A mobile robot's chassis needs a smooth upper shell that technicians can lift off once the cabinet above is removed. Datum, in mm: machine centre, heights from the floor.

- Steel walls along x = ±330 and y = ±220 support it at height 347.
- Four posts, 30 square, at (±315, ±205), rise through it to 352, where the cabinet's underside begins.
- Sockets under it at (−300, −130) and (−142, −165) take plugs 26 across, fitted by hand from above.
- Safety scanners, 94 across, at (−385, −230) and (385, 230); their brackets reach height 296.
- Scanner light crosses at height 188 and needs 15 free above it.
- Room: 900 long, 600 wide.
- Indoor use, 300 a year.

At 300 a year a shell of this size suits vacuum forming: one simple mould and a 5 mm ABS sheet, with the openings routed afterwards. The sheet stretches from a footprint of 0.51 m² to a surface of 0.83 m², so 5 mm thins to 5 × 0.51 / 0.83 = 3.1 mm on average, about the 3 mm drawn. The mould is hollow and shapes the outside, 5.2 mm from the scanners at the nearest, so a wall of about 3 mm keeps the gaps to them. The sheet reaches the rim of the top last and is thin there, about 3 mm or less, so from the walls at 347 mm the top ends at about 350 mm, clear of the cabinet at 352 mm.

It measures 890 × 580 mm with 70 mm corner radii, which leaves about 2 mm round each scanner. The side stays nearly full width up to a shoulder at 305 mm, above the scanners' brackets, then sweeps in through a cove to a flat top at 350 mm. The hem at 210 mm keeps 22 mm free above the scanners' light. The sides lean 2.6° so that the shell leaves the mould.

The flat top rests on the walls. Four 34 mm openings fit round the posts with 2 mm of play and locate the cover, and the cabinet about 2 mm above keeps it down, so it needs no screws. Two larger openings, 44 × 56 mm, leave room for the plugs.

The model, in build123d:

```python
"""Top cover."""

import math
from build123d import *

BASE_L = 890
BASE_W = 580
BASE_R = 70
COVER_HEM, COVER_SHOULDER, COVER_TOP, COVE, SHELL_T = 210, 305, 350, 58, 3
POST_X = 315
POST_Y = 205
POST = 30
DECK_SOCKET = (-300, -130)
POWER_SOCKET = (-142, -165)
UP = (0, 0, 1)


def corners(x, y):
    return [(-x, -y), (x, -y), (-x, y), (x, y)]


def way(frame, x=0, y=0, z=0):
    return [round(v, 6) for v in (frame * Pos(x, y, z)).position - frame.position]


def outline(points, plane=Plane.XY):
    """A sketch through corners (x, y) or (x, y, radius)."""
    with BuildSketch() as sketch:
        with BuildLine():
            Polyline(*[p[:2] for p in points], close=True)
        make_face()
        for p in points:
            if len(p) > 2:
                fillet(sketch.vertices().sort_by_distance(p[:2])[0], p[2])
    return plane * sketch.sketch


def spin(profile, frame=Location(), mode=Mode.ADD, arc=360):
    """Revolves a profile (r, z) about the frame's z."""
    revolve(frame * outline(profile, Plane.XZ), Axis(frame.position, way(frame, z=1)), arc, mode=mode)


def block(x0, x1, y0, y1, z0, z1, r=0, mode=Mode.ADD):
    shape = outline([(x, y, r) if r else (x, y) for x, y in ((x0, y0), (x1, y0), (x1, y1), (x0, y1))], Plane.XY.offset(z0))
    extrude(shape, z1 - z0, dir=UP, mode=mode)


def oblong(length, width, r, x=0, y=0):
    return [(x + u * length / 2, y + v * width / 2, r) for u, v in ((-1, -1), (1, -1), (1, 1), (-1, 1))]


def inset(points, by):
    """An anticlockwise outline moved inward, with its corner radii kept concentric."""
    moved = []
    for before, p, after in zip(points[-1:] + points[:-1], points, points[1:] + points[:1]):
        a, b = (Vector(p[:2]) - Vector(before[:2])).normalized(), (Vector(after[:2]) - Vector(p[:2])).normalized()
        q = Vector(p[:2]) + Vector(-a.Y - b.Y, a.X + b.X) * (by / (1 + a.dot(b)))
        moved.append((q.X, q.Y, *(r - by * math.copysign(1, a.cross(b).Z) for r in p[2:])))
    return moved


def cover_body(wall, below=0):
    """A section with shoulder and cove, run round a rectangle with round corners."""
    x, y, lean = BASE_L / 2 - BASE_R, BASE_W / 2 - BASE_R, math.tan(math.radians(2.6))
    edge = [(0, COVER_HEM - 50), (BASE_R + 50 * lean, COVER_HEM - 50), (BASE_R - (COVER_SHOULDER - COVER_HEM) * lean, COVER_SHOULDER, 7),
            (BASE_R - COVE + 5, COVER_SHOULDER + 4, 30), (BASE_R - COVE, COVER_TOP, 7), (0, COVER_TOP)]
    edge = inset(edge, wall)
    section = [(0, edge[0][1]), *edge[1:-1], (0, edge[-1][1])]
    with BuildPart() as body:
        block(-x, x, -y, y, section[0][1], section[-1][1])
        for turn, out, along in ((0, x, y), (90, y, x), (180, x, y), (270, y, x)):
            corner = Rot(0, 0, turn) * Pos(out, along, 0)
            extrude(corner * outline(section, Plane.XZ), 2 * along, dir=way(corner, y=-1))
            spin(section, corner, arc=90)
        split(bisect_by=Plane.XY.offset(COVER_HEM - below))
    return body.part


def cover_windows():
    return [oblong(POST + 4, POST + 4, 3.5, x, y) for x, y in corners(POST_X, POST_Y)] + [oblong(44, 56, 3.5, *DECK_SOCKET), oblong(56, 44, 3.5, *POWER_SOCKET)]


skin, room = cover_body(0), cover_body(SHELL_T, 1)
with BuildPart() as cover:
    add(skin)
    add(room, mode=Mode.SUBTRACT)
    for window in cover_windows():
        extrude(outline(window, Plane.XY.offset(COVER_TOP)), 5, both=True, mode=Mode.SUBTRACT)

result = cover.part
```
